- Rear cover of a 60 mm square servomotor, over its encoder. Datum: the cover's mouth, against the rear shield, and the shaft axis.
- Shield: spigot 53.97 mm across, 3.7 mm long, with an O-ring; a 2 mm dowel at (27.7, 12) stands out 3.75 mm.
- Four M3 x 35 screws at (±26.4, ±16.4) go 4.5 mm into the shield, right up to its far face. Heads are 5.5 x 3 mm and may not stand out.
- Inside: a board 46.4 mm across, its rear face at 21.5 mm, with a connector 4.2 mm high and loops of thin cores behind it.
- On top: a plastic hood, 19.5 x 29.5 mm, for the lead. An M8 x 1 gland, 23.5 mm from the mouth, clamps it on an O-ring, 29.2 mm above the axis.
- M5 mounting screws with 9 mm washers, on a 70 mm circle at 45°, must pass the corners.
- Room to the rear: 44 mm. IP54, 90 °C, 20,000 a year.

A deep closed cup with bosses suits die-casting. A380 also screens the encoder and sheds heat, which a plastic cover wouldn't.

The cover is 33.5 mm long with an end wall of 2.2 mm, which leaves about 5.6 mm behind the connector for the cores. The room tapers by 1.7° and still clears the board by more than 2 mm all round. Only the first 4 mm are bored, to 54 H8, for the spigot and its O-ring.

Recessed corners let the M5 screws past. Of the eight lobes beside them, four have cored ways for the M3 screws, whose heads sit 3 mm deep, flush with the rear. The other four are cored 13 mm deep, which keeps the metal thin round the bored mouth. The 20.5 mm behind that stay solid, up to about 8 mm thick, and may turn porous inside; no machining cuts into them there, so the cast skin stays whole.

The outside has draft, so the hood gets a milled flat. About 3.3 mm of wall remains there at the middle of the gland's hole, a little over three turns of M8 x 1.

The part in CadQuery (millimetres):

```python
"""Encoder cover."""

import math
import cadquery as cq

FRAME = 60
BODY_LENGTH = 104
RELIEF, RELIEF_R, EDGE_R = 10, 4.75, 3  # corner reliefs, concentric with the mounting holes, for an M5 head with a washer of 9
SCREW_NEAR, SCREW_FAR = 16.4, 26.4  # tie screws and cover screws, from the two middle planes
SCREW_RECESS_R = 3.6
LEAD_IN = 0.4
DOWEL_L = 12
DOWEL_HOLE = 2.1
DOWEL_PLACE = (27.7, 12)
DOWEL_ROOM = 0.75
BOLT_CIRCLE = 70
SHIELD_AT = 66
COVER_AT = 70.5
SPIGOT_ROOM = 4
SHIELD_T = COVER_AT - SHIELD_AT
COVER_L, COVER_DRAFT, COVER_WALL = BODY_LENGTH - COVER_AT, 0.85, 2.2
COVER_SPIGOT_D, COVER_ROOM_D, COVER_CORE_DRAFT, COVER_ROOM_R = 54, 53.2, 1.7, 1.5
COVER_PIN_D, COVER_PIN_DRAFT, COVER_BLIND_DEPTH, COVER_BLIND_DRAFT = 4.6, 1, 13, 3  # cored holes in the lobes
COVER_RECESS = 3
COVER_STEP, COVER_STEP_AT = 0.3, 78  # the reliefs are a little deeper from here on
OUTLET_W = 19.5
OUTLET_L = 29.5
OUTLET_R = 2
OUTLET_SEAT, OUTLET_PLAY = 29.2, 0.15  # milled seat above the axis
ENCODER_LEAD_AT = 94
ENCODER_GLAND_D = 8
CORNERS = [(1, 1), (-1, 1), (-1, -1), (1, -1)]
TIE_PLACES = [(a * SCREW_NEAR, b * SCREW_FAR) for a, b in CORNERS]
COVER_SCREW_PLACES = [(a * SCREW_FAR, b * SCREW_NEAR) for a, b in CORNERS]
REAR_DOWEL_PROUD = (DOWEL_L - SHIELD_T) / 2  # from each face of the shield


def lean(height, draft):
    return height * math.tan(math.radians(draft))


def body_outline(z=0, inset=0):
    """The body's section: a square with a relief at each corner."""
    side = FRAME / 2 - inset
    notch = side - RELIEF
    edge = FRAME / 2 - EDGE_R  # centres of the edge rounds
    relief = FRAME / 2 - RELIEF + RELIEF_R  # centre of the relief's round
    outline = cq.Workplane("XY", origin=(0, 0, z)).moveTo(side, RELIEF - edge)
    for c, s in ((1, 0), (0, 1), (-1, 0), (0, -1)):
        p = [
            (c * x - s * y, s * x + c * y)
            for x, y in (
                (side, edge - RELIEF),
                (edge, notch),
                (relief, notch),
                (notch, relief),
                (notch, edge),
                (edge - RELIEF, side),
            )
        ]
        outline = (
            outline.lineTo(*p[0])
            .tangentArcPoint(p[1], relative=False)
            .lineTo(*p[2])
            .tangentArcPoint(p[3], relative=False)
            .lineTo(*p[4])
            .tangentArcPoint(p[5], relative=False)
        )
    return outline.close().val()


def screw_recesses(z, places):
    """A recess round each screw head, open to the two nearest sides."""
    shift = RELIEF - SCREW_RECESS_R
    return (
        cq.Workplane("XY", origin=(0, 0, z))
        .pushPoints([(x + math.copysign(shift, x), y + math.copysign(shift, y)) for x, y in places])
        .rect(2 * RELIEF, 2 * RELIEF)
        .extrude(COVER_RECESS)
        .edges("|Z")
        .fillet(SCREW_RECESS_R)
    )


def cover_blank():
    """The encoder cover's outside as cast."""
    body = cq.Solid.makeLoft([body_outline(z, lean(z, COVER_DRAFT)) for z in (0, COVER_L)], True)
    step = cq.Solid.makeCone(
        *(RELIEF_R + COVER_STEP + lean(at - COVER_AT, COVER_DRAFT) for at in (COVER_STEP_AT, BODY_LENGTH)),
        BODY_LENGTH - COVER_STEP_AT,
        pnt=cq.Vector(0, 0, COVER_STEP_AT - COVER_AT),
    )
    steps = cq.Workplane("XY").polarArray(BOLT_CIRCLE / 2, 45, 360, 4).eachpoint(lambda loc: step.moved(loc))
    return (
        cq.Workplane(obj=body)
        .cut(screw_recesses(COVER_L - COVER_RECESS, COVER_SCREW_PLACES))
        .cut(steps)
    )


def cover_room():
    """The room in the cover."""
    depth = COVER_L - COVER_WALL
    room = cq.Solid.makeCone(COVER_ROOM_D / 2, COVER_ROOM_D / 2 - lean(depth, COVER_CORE_DRAFT), depth)
    return cq.Workplane(obj=room).faces(">Z").edges().fillet(COVER_ROOM_R)


def cover_pins(places, end, draft):
    """Cored holes in four of the cover's eight lobes."""
    pin = cq.Solid.makeCone(COVER_PIN_D / 2, COVER_PIN_D / 2 - lean(end, draft), end)
    return cq.Workplane("XY").pushPoints(places).eachpoint(lambda loc: pin.moved(loc))


bore = COVER_SPIGOT_D / 2
spigot_room = (
    cq.Workplane("XZ")
    .polyline([
        (0, 0),
        (bore + LEAD_IN, 0),
        (bore, 2 * LEAD_IN),
        (bore, SPIGOT_ROOM),
        (bore - 1, SPIGOT_ROOM + 1),
        (0, SPIGOT_ROOM + 1),
    ])
    .close()
    .revolve(360, (0, 0, 0), (0, 1, 0))
)
# flat seat for the outlet, open to the rear
outlet_seat = (
    cq.Workplane("XZ", origin=(0, OUTLET_SEAT, COVER_L))
    .rect(OUTLET_W + 2 * OUTLET_PLAY, 2 * (OUTLET_L + OUTLET_PLAY))
    .extrude(-1)
    .edges("|Y")
    .fillet(OUTLET_R + OUTLET_PLAY)
)
lead_hole = (
    cq.Workplane("XZ", origin=(0, OUTLET_SEAT, ENCODER_LEAD_AT - COVER_AT))
    .circle(ENCODER_GLAND_D / 2)
    .extrude(RELIEF)
)
dowel_hole = (
    cq.Workplane("XY")
    .moveTo(*DOWEL_PLACE)
    .circle(DOWEL_HOLE / 2)
    .extrude(REAR_DOWEL_PROUD + DOWEL_ROOM)
)

cover = (
    cover_blank()
    .cut(cover_room())
    .cut(cover_pins(COVER_SCREW_PLACES, COVER_L - COVER_RECESS, COVER_PIN_DRAFT))  # ways for the screws
    .cut(cover_pins(TIE_PLACES, COVER_BLIND_DEPTH, COVER_BLIND_DRAFT))
    .cut(spigot_room)
    .cut(outlet_seat)
    .cut(lead_hole)
    .cut(dowel_hole)
)

result = cover
```
